- Job: the outer edge member of a welded floor base under a slewing welding column. It closes the frame at one side and passes load to the floor.
- Datum: the middle of the beam's length, at floor level.
- Front and rear members, 100 wide and 160 high, butt against its inner face, with centre lines 900 mm either side of the datum.
- The inner face lies 1,120 mm from the base's centre line. The deck plate rests on it 160 mm above the floor and ends at 1,220 mm.
- An 8 mm closing plate goes on each end; 1,900 mm over both.
- Load: with the boom out to this side, 25 kN, half from each end member. The floor may touch only at mid-length.
- Indoors, flux dust, painted surroundings.
- 120 a year.

The hard case is a floor that touches only in the middle. Each end then bends the beam with 12.5 kN x 0.9 m = 11.3 kN m.

A closed box section, 100 x 160 with an 8 mm wall, has a section modulus of about 153,000 mm³, so the stress is 74 MPa. That is low for S235, which welds without preheating. A channel of the same height would do for bending, but it twists when the deck is loaded off its centre, and its open side collects flux.

The outside sizes follow from the deck height and from the room between the end members and the deck's edge. The section is bought to those sizes and sawn square to 1,884 mm, which leaves room for the two closing plates. The beam has no holes: everything is welded to its outside.

The model, in CadQuery:

```python
"""Side beam, its length along x. The origin is at mid-length and mid-height, 80 mm above the brief's datum on the floor."""

import cadquery as cq

BASE_FRONT = -750
BASE_BACK = 1150
BEAM_W, BEAM_H = 100, 160
BEAM_WALL = 8
CAP_T = 8
SIDE_L = BASE_BACK - BASE_FRONT - 2 * CAP_T


def box_section(w, h, wall, x0, x1):
    length = x1 - x0
    middle = ((x0 + x1) / 2, 0, 0)
    outer = cq.Workplane("XY", origin=middle).box(length, w, h).edges("|X").fillet(2 * wall)
    inner = (
        cq.Workplane("XY", origin=middle)
        .box(length, w - 2 * wall, h - 2 * wall)
        .edges("|X")
        .fillet(wall)
    )
    return outer.cut(inner)


result = box_section(BEAM_W, BEAM_H, BEAM_WALL, -SIDE_L / 2, SIDE_L / 2)
```
